Volunteers take this cover off a water-rescue drone to change its battery. Datum: top of the hub plate, over the hub's middle.

- It closes on a tub whose edge runs level, 10.5 up, from 194 to 114 ahead. The edge then climbs to 53.5 up at 88 ahead and falls to 28 up at the tail.
- In front it meets a fixed nose along a seam that leans aft: 185 ahead at 40.5 up, 161 ahead at 84.5 up. A 31 mm wide window on the nose runs back to 144 ahead.
- Posts with M2.5 threads stand 56 to each side, at 84 ahead (65.5 up) and 18 aft (64.5 up).
- Below it, battery leads reach 86 up, 15 to 29 ahead.
- An air scoop sits on top, screwed from inside, 13 to each side, 134 aft, 91.5 up. It shelters an air outlet at 151 aft.
- Air must pass in and out; water mustn't. Self-adhesive membranes are available, 62 × 12 and 26 × 12 mm.
- The tub has three 5 mm drain holes in its floor, and the battery and electronics in it are sealed by themselves.
- It must come off without loosening anything else. 60 a year.

The nose leans over this cover's front edge, so it can't lift straight up. It leaves upward and aft, 0.6 mm back for each 1 mm up, and its own cheek edges slope the same way. The seams have gaps of about 0.3 mm and no seal, so some water gets in there; it drains through the tub's floor.

It is a 1.2 mm skin in PA12, powder printed: light enough to lift with one hand, and without a mould for 60 a year. Four bosses inside take the side screws, whose heads sink into 5.2 mm recesses.

For air there are two slots, 6 × 56 mm, 14 mm to each side and 100 mm ahead, and one of 6 × 20 mm under the scoop. Round each slot the skin thickens inward to a flat seat, 3.2 mm below the surface and 3 mm wider all round than the slot. That is what the membranes need to stick to.

Two bosses at the rear seat the scoop, and a notch in the front edge clears the window.

CAD program (CadQuery, mm):

```python
"""Canopy. x points left, y aft and z up; the datum, the top of the hub plate, lies at z = 251.5."""

import math
import cadquery as cq

SHELL_WALL = 1.2
SEAM = 0.3
SHELL_BLENDS = (2.5, 2.5, 0, 0, 0)  # at each crease; from the brim up they are crisp
SHELL = [  # floor edge, waist, brim, foot and edge of the crown, each from nose to tail
    [(7, -273, 256), (20, -264, 256), (37, -236, 255), (52, -195, 255), (57, -120, 255), (58, -20, 255), (57, 70, 255), (52, 135, 255), (36, 170, 255), (10, 180, 255)],
    [(8, -283, 281), (23, -275, 283), (40, -253, 288), (58, -206, 296), (67, -120, 300), (68, -20, 302), (66, 70, 298), (59, 140, 286), (40, 176, 275), (12, 186, 272)],
    [(8, -281, 288), (22, -273, 291), (38, -252, 299), (55, -205, 314), (65, -120, 325), (66, -20, 328), (64, 70, 323), (57, 140, 308), (39, 175, 293), (11, 183, 288)],
    [(6, -263, 298), (16, -257, 300), (28, -239, 306), (42, -201, 318), (51, -120, 330), (53, -20, 334), (52, 70, 331), (47, 137, 320), (33, 168, 306), (9, 175, 301)],
    [(4, -252, 319), (12, -247, 320), (23, -231, 323), (35, -197, 331), (40, -120, 346), (39, -20, 351), (38, 70, 349), (35, 130, 340), (24, 156, 331), (7, 163, 328)],
]
NOSE_SEAM = [(-187, 245), (-194, 262), (-185, 292), (-170, 321), (-167, 326), (-161, 336), (-150, 365)]
CHEEK_SEAM = [(-194, 262), (-114, 262)]
WAIST_SEAM = [(-88, 305), (-20, 306), (70, 302), (140, 291), (200, 276)]
CANOPY_SCREWS, CANOPY_SEAT = [(56, -84, 317), (56, 18, 316)], 6  # where canopy and post meet, and the heads' height over it
WINDOW, WINDOW_AT, WINDOW_SLOPE = (29, 31, 68), (0, -210, 326), 15  # width in front and behind, and length; the middle of its front edge
VENT, VENT_AT = (6, 56), (14, -100)
MEMBRANE_LAP = 3
MEMBRANE_DROP = 3.2
SCOOP_OUTLET, SCOOP_OUTLET_AT = (6, 20), (0, 151)  # behind the battery
SCOOP_SCREW = (13, 134, 343)
SIDES = (1, -1)


def both_sides(points):
    return [(side * p[0], *p[1:]) for side in SIDES for p in points]


def across(points, half=100):
    """A side view (y, z), drawn right across the product."""
    return cq.Workplane("YZ", origin=(-half, 0, 0)).polyline(points).close().extrude(2 * half)


def fair(points, steps):
    """A line from bow to stern that leaves and meets the centre almost square."""
    ends = [
        cq.Vector(1, 0.3, 0) * ((points[1] - points[0]).Length / (steps[1] - steps[0])),
        cq.Vector(-1, 0.3, 0) * ((points[-1] - points[-2]).Length / (steps[-1] - steps[-2])),
    ]
    return cq.Edge.makeSpline(points, tangents=ends, parameters=steps, scale=False)


def inset(lines, steps, wall):
    """The crease lines of the same body, one wall further in."""
    moved = []
    for j, line in enumerate(lines):
        edge, row = fair(line, steps), []
        for i, p in enumerate(line):
            along = edge.tangentAt(steps[i], mode="parameter")
            run = line[min(i + 1, len(line) - 1)] - line[max(i - 1, 0)]
            lid = cq.Vector(0, -run.z, run.y).normalized()
            below = along.cross(p - lines[j - 1][i]).normalized() if j else lid * -1
            above = along.cross(lines[j + 1][i] - p).normalized() if j + 1 < len(lines) else lid
            row.append(p - (below + above) * (wall / (1 + below.dot(above))))
        moved.append(row)
    return moved


def skin(creases, widths, wall=0):
    """A symmetric body planked between crease lines, each blended over its width; with wall, the room inside it."""
    lines = [[cq.Vector(*p) for p in line] for line in creases]
    steps = [0.0]
    for a, b in zip(creases[2], creases[2][1:]):
        steps.append(steps[-1] + math.dist(a, b))
    if wall:
        lines, widths = inset(lines, steps, wall), [width and max(width - wall / 3, 1) for width in widths]

    def loop(points):
        side = fair(points, steps)
        bow, stern = [cq.Edge.makeLine(p, cq.Vector(-p.x, p.y, p.z)) for p in (points[0], points[-1])]
        return [side, stern, side.mirror("YZ"), bow]

    def set_back(line, toward, blend):
        return [p + (q - p) * min(blend / (q - p).Length, 0.4) for p, q in zip(line, toward)]

    def middle(line):
        spine = [cq.Vector(0, p.y, p.z) for p in line]
        return [spine[1], (spine[1] + spine[2]) * 0.5, *spine[2:-2], (spine[-2] + spine[-3]) * 0.5, spine[-2]]

    rows, blends = [middle(lines[0]), *lines, middle(lines[-1])], []
    for below, line, above, width in zip(rows, rows[1:], rows[2:], widths):
        if width:
            start, end = set_back(line, below, width), set_back(line, above, width)
            crest = [(a + p * 2 + b) * 0.25 for a, p, b in zip(start, line, end)]
            blends.append([loop(start), loop(crest), loop(end)])
        else:
            blends.append([loop(line)])

    faces = [cq.Face.makeRuledSurface(rim[0], rim[2]) for rim in (blends[0][0], blends[-1][-1])]
    for loops in blends:
        if len(loops) > 1:
            # only the four sides of the loft, without its ends
            faces += list(cq.Solid.makeLoft([cq.Wire.assembleEdges(edges) for edges in loops]).Faces())[:4]
    for low, high in zip(blends, blends[1:]):
        faces += [cq.Face.makeRuledSurface(a, b) for a, b in zip(low[-1], high[0])]
    return cq.Workplane(obj=cq.Solid.makeSolid(cq.Shell.makeShell(faces)))


def shifted(line, y=0, z=0):
    return [(a + y, b + z) for a, b in line]


def ahead_of(seam):
    return across([(-300, 240), (seam[0][0], 240), *seam, (seam[-1][0], 380), (-300, 380)])


def below(seam):
    return across([(-300, 240), (-300, seam[0][1]), *seam, (220, seam[-1][1]), (220, 240)])


shell = skin(SHELL, SHELL_BLENDS)
room = skin(SHELL, SHELL_BLENDS, SHELL_WALL)
mid_wall = skin(SHELL, SHELL_BLENDS, SHELL_WALL / 2)


def on_crown(x, y, x_dir):
    """The place on the crown over (x, y), z along the normal."""
    line = cq.Edge.makeLine(cq.Vector(x, y, 300), cq.Vector(x, y, 400))
    point = max((v.Center() for v in line.intersect(shell.val()).Vertices()), key=lambda p: p.z)
    normal = shell.faces(">Z").val().normalAt(point)
    along = cq.Vector(*x_dir)
    return cq.Plane(point, along - normal * normal.dot(along), normal)


def vent_places():
    """The two vents and the scoop's outlet: each one's slot, and where it lies on the crown."""
    vents = [(VENT, on_crown(x, y, (0, 1, 0))) for x, y in both_sides([VENT_AT])]
    return [*vents, (SCOOP_OUTLET, on_crown(*SCOOP_OUTLET_AT, (1, 0, 0)))]


def vent_slot(size, place, low, high, grow=0):
    return (
        cq.Workplane(place)
        .workplane(offset=low)
        .slot2D(size[1] + 2 * grow, size[0] + 2 * grow)
        .extrude(high - low)
    )


def window_slab(low, high, grow=0):
    """The window's U, between two levels over its face."""
    front, rear, length = WINDOW
    a, b = front / 2 + grow, rear / 2 + grow
    sketch = (
        cq.Sketch()
        .polygon([(a, -grow), (b, length + grow), (-b, length + grow), (-a, -grow), (a, -grow)])
        .vertices("<Y")
        .fillet(9 + grow)
        .reset()
        .vertices(">Y")
        .fillet(max(2 + grow, 1))
        .reset()
    )
    return (
        cq.Workplane("XY")
        .placeSketch(sketch)
        .extrude(high - low)
        .translate((0, 0, low))
        .rotate((0, 0, 0), (1, 0, 0), WINDOW_SLOPE)
        .translate(WINDOW_AT)
    )


seam = shifted(CHEEK_SEAM, z=SEAM) + shifted(WAIST_SEAM, -SEAM, SEAM)
canopy = shell.cut(ahead_of(shifted(NOSE_SEAM, SEAM))).cut(below(seam)).cut(room)

for p in both_sides(CANOPY_SCREWS):
    post = cq.Plane(p, (0, 1, 0), (p[0], 0, 0))
    canopy = (
        canopy.union(cq.Workplane(post).circle(4).extrude(15).intersect(mid_wall))
        .cut(cq.Workplane(post).circle(2.9 / 2).extrude(CANOPY_SEAT))
        .cut(cq.Workplane(post).workplane(offset=CANOPY_SEAT).circle(2.6).extrude(8))
    )

canopy = canopy.cut(window_slab(-10, 10, SEAM))

for size, place in vent_places():
    canopy = canopy.union(vent_slot(size, place, -MEMBRANE_DROP, 1, MEMBRANE_LAP).intersect(mid_wall))
    canopy = canopy.cut(vent_slot(size, place, -MEMBRANE_DROP - 1, 1))

# seats for the scoop
x, y, top = SCOOP_SCREW
seats = both_sides([(x, y)])
canopy = canopy.union(cq.Workplane("XY", origin=(0, 0, top)).pushPoints(seats).circle(4).extrude(-9))
canopy = canopy.cut(cq.Workplane("XY", origin=(0, 0, top)).pushPoints(seats).circle(3.2 / 2).extrude(-9))

result = canopy
```
